Twelve brackets carry a lander's body out from its launch ring; 24 are needed a year. Radii are from the lander's axis, heights from the ring's lower face.

- The ring is a channel open outward: web face at radius 585, lips at 609, room between its flanges from 16 to 82, top at 92. The bracket is welded to it, and the whole is then aged to T6: 240 MPa, and 170 at the seams.
- A 6 mm deck lies on top at height 92, out to radius 776. A frame ring, from radius 725 outward, lies on the deck.
- A tank foot's M10 screw comes down at radius 756.3 and reaches 20 below the deck.
- Load at that screw: 20 kN down at launch.
- Shear between bracket, deck and frame ring: 17 kN, without slip.
- Nothing may hang below height 0.

The bracket is a short cantilever, so a flat upright plate carries the load best. I cut it by laser from 20 mm 6061. That thickness leaves 5 mm on each side of an M10 thread made in its edge.

A tongue fits between the channel's flanges with 0.3 mm of play above and below, so the bracket finds its own height and radius for welding. A jig must set its place round the ring, or the tank foot's screw misses the thread. Outside the lips the plate is 88 mm deep. It tapers to 34 mm at radius 776, as the bending moment falls.

Three 10 mm dowels pass the shear, at radii 640, 672 and 738. That is 17,000 / (3 × 78.5) = 72 MPa in each. Their seats are 16 mm deep and reamed together with deck and ring, since separately drilled holes would not share the load.

The seats weaken the tension edge. At radius 672 the moment is 20 kN × 84 mm = 1.7 kN m, and the stress about 145 MPa, against 240 for aged 6061.

The weld has the smaller margin. At radius 609 the moment is 20 kN × 147 mm = 2.9 kN m, and the stress in the section of 20 × 88 mm about 114 MPa, against 170 at an aged seam.

CAD program (build123d, mm):

```python
"""Gusset."""

from collections import namedtuple
from functools import cache
from math import hypot
from build123d import *

SHELL_BOTTOM = 780
STOREY = 1185
RING_Z = [890 + STOREY * k for k in range(3)]
RING_T = 12
DECK_OUT = 776
DECK_T = 6
DECK_Z = RING_Z[0] - RING_T
LAUNCH_IN, LAUNCH_OUT, LAUNCH_WEB, LAUNCH_FLANGE, LAUNCH_FOOT = 575, 609, 10, 10, 16
LAUNCH_H = DECK_Z - DECK_T - SHELL_BOTTOM
GUSSET_T, GUSSET_TIP = 20, 34
DOWEL_D, DECK_DOWEL_R, RING_DOWEL_R = 10, (640, 672), 738  # reamed together, they pass 17 kN of shear from each gusset to deck and base ring
TANK_R = 680
LUG_L = 40
BIPOD_SPREAD = 130
BIPOD_R = TANK_R + LUG_L
TOE_SCREW_X = 25
Y = Vector(0, 1, 0)
PITCH = {3: 0.5, 4: 0.7, 5: 0.8, 6: 1, 8: 1.25, 10: 1.5, 12: 1.75, 16: 2}


def frame(origin, z, x=None):
    return Location(Plane(origin=origin, x_dir=x, z_dir=z))


Opening = namedtuple("Opening", "kind at along d depth blind pitch")


def hole(kind, at, along, d, depth, blind=False, pitch=None):
    return Opening(kind, Vector(at), Vector(along).normalized(), d, depth, blind, pitch or (PITCH[d] if kind == "tap" else 0))


def tapped(at, along, d, depth, pitch=None):
    """A blind thread."""
    return hole("tap", at, along, d, depth, True, pitch)


@cache
def hole_shape(kind, d, depth, blind, pitch):
    r, core, lead = d / 2, (d - pitch) / 2, 0.5
    mouth = {"ream": [(r + lead, -lead), (r + lead, 0), (r, lead)], "bore": [(r + lead, -lead), (r + lead, 0), (r, lead)],
             "sink": [(r + depth * 0.57, -lead), (r + depth * 0.57, 0), (r, depth * 0.57)]}.get(kind, [(r, -lead)])
    if kind in ("pocket", "bore"):
        end = [(r, depth), (0, depth)]
    elif blind:
        full = depth + 3 * pitch
        end = [(r, depth), *([(core, depth), (core, full)] if pitch else []), (0, full + 0.6 * core)]
    else:
        end = [(r, depth + lead), (0, depth + lead)]
    return Solid.revolve(Face(Wire.make_polygon([(x, 0, z) for x, z in [(0, -lead), *mouth, *end]])), 360, Axis.Z)


def cutters(holes):
    return [frame(h.at, h.along) * hole_shape(h.kind, h.d, h.depth, h.blind, h.pitch) for h in holes]


GUSSET_SCREW_R = hypot(BIPOD_SPREAD, BIPOD_R + TOE_SCREW_X)
GUSSET_THREAD = tapped((GUSSET_SCREW_R, LAUNCH_H, GUSSET_T / 2), -Y, 10, 23)
DOWEL_SEATS = [hole("ream", (r, LAUNCH_H, GUSSET_T / 2), -Y, DOWEL_D, 16, True) for r in (*DECK_DOWEL_R, RING_DOWEL_R)]
GUSSET_HOLES = [GUSSET_THREAD, *DOWEL_SEATS]


@cache
def make_gusset():
    """Welded into the launch ring, it carries the base ring and takes the screw of a bipod's toe. Drawn outward along x and upward along y."""
    web, lip, low, high = LAUNCH_IN + LAUNCH_WEB, LAUNCH_OUT + 0.3, LAUNCH_FOOT + 0.3, LAUNCH_H - LAUNCH_FLANGE - 0.3
    with BuildPart() as gusset:
        with BuildSketch():
            Polygon((web, low), (lip, low), (lip, 4), (lip + 15, 4), (DECK_OUT, LAUNCH_H - GUSSET_TIP), (DECK_OUT, LAUNCH_H), (lip, LAUNCH_H), (lip, high), (web, high), align=None)
        extrude(amount=GUSSET_T)
        add(cutters(GUSSET_HOLES), mode=Mode.SUBTRACT)
    return gusset.part


result = make_gusset()
```
